We need the bracket that a driven wheel's trailing arm swings on, under the floor plate of an indoor robot. Build is 400 a year.

Datum: the underside of the floor plate, and the middle of the arm. The pivot axis runs sideways, 30 mm below the plate. The arm is aluminium, 26 mm wide, and reaches 16 mm above and below the axis. Its bush takes a 12 mm pin, 50 mm long, that must not turn in your part. The arm swings 4.4 degrees down and 3.5 up. The floor plate is 20 mm thick, with four 6.6 mm holes, 24 mm apart lengthwise and 40 mm across, centred over the pivot axis and the arm's middle.

At peak torque the tyre pushes or pulls with 375 N along the floor and bears up to 360 N upright, both 42 mm outboard of the arm's middle. Stay at least 35 mm off the floor, which lies 92 mm below the plate. Expect dust and some damp from mopped floors.

The 375 N acts 42 mm to one side, so it twists the arm as well as pulling it. A clevis with two thick cheeks suits that. The 50 mm pin bears on 11.9 mm of each. The middles of those bearings are 38 mm apart, so the twist puts 375 x 42 / 38 = 414 N on each, and half the direct pull makes about 600 N. The upright 360 N adds up to 580 N across that in the same way, so the worst cheek carries some 830 N. On 12 x 11.9 mm of cheek that is 5.8 MPa, very little for 6061.

The block is 40 mm long, 54 wide and 46 high, milled from solid. Both cheeks are reamed in line at 11.97 mm, so the pin is a press fit and the arm turns on it only in the bush. The slot is cut last. At 26.2 mm it guides the arm with 0.1 mm a side, and its roof is 3 mm above the arm, which leaves room for the swing. Side thrust rubs the arm on a cheek, aluminium on aluminium, so grease those faces at assembly.

An 11 mm web joins the cheeks. The four M6 threads run 19 mm deep into the cheeks, where there is metal. The lower corners are rounded at 12 mm, and the block ends 46 mm off the floor.

The part in build123d (millimetres):

```python
"""Pivot block. A clevis under the floor plate. The origin is on the pivot axis, in the arm's middle; the plate's underside is at z = 30"""

from itertools import pairwise
from build123d import *

Y = Vector(0, 1, 0)
Z = Vector(0, 0, 1)
BOTH = (-1, 1)
CUT = Mode.SUBTRACT
CHASSIS_Z = 92
PIVOT_Z = 62
PIVOT_D = 12
CARRIER_T = 26
CARRIER_H = 32
PIVOT_BLOCK, PIVOT_SCREWS, PIVOT_WEB = (40, 54), (24, 40), 11


def corners(spread, z=0, at=(0, 0)):
    return [(at[0] + sx * spread[0] / 2, at[1] + sy * spread[1] / 2, z) for sx in BOTH for sy in BOTH]


def outline(points):
    """A face through corners (x, y) or (x, y, radius)."""
    if sum(a[0] * b[1] - b[0] * a[1] for a, b in pairwise([*points, points[0]])) < 0:
        points = points[::-1]
    with BuildSketch() as sketch:
        Polygon(*[p[:2] for p in points], align=None)
        for x, y, radius in [p for p in points if len(p) == 3]:
            fillet(sketch.vertices().sort_by_distance((x, y, 0))[0], radius)
    return sketch.sketch


def prism(plane, points, amount, mode=Mode.ADD, both=False):
    extrude(plane * outline(points), amount, dir=plane.z_dir, both=both, mode=mode)


def brick(xs, ys, zs):
    return Solid.make_box(*(abs(b - a) for a, b in (xs, ys, zs)), Plane((min(xs), min(ys), min(zs))))


def block(xs, ys, zs, mode=Mode.ADD):
    add(brick(xs, ys, zs), mode=mode)


def rods(points, way, d, length, frame=Location()):
    return [frame * Solid.make_cylinder(d / 2, length, Plane(Vector(p), z_dir=way)) for p in points]


def drill(points, way, d, depth, frame=Location()):
    """Holes from those points, along a way."""
    add(rods(points, way, d, depth, frame), mode=CUT)


(long, wide), top, gap = PIVOT_BLOCK, CHASSIS_Z - PIVOT_Z, CARRIER_T / 2 + 0.1
with BuildPart() as clevis:
    prism(Plane.XZ, [(-long / 2, top), (-long / 2, -CARRIER_H / 2, 12), (long / 2, -CARRIER_H / 2, 12), (long / 2, top)], wide / 2, both=True)
    block((-long, long), (-gap, gap), (-CARRIER_H, top - PIVOT_WEB), CUT)
    drill([(0, wide / 2, 0)], -Y, PIVOT_D - 0.03, wide)
    drill(corners(PIVOT_SCREWS, top), -Z, 6, 19)

result = clevis.part
```
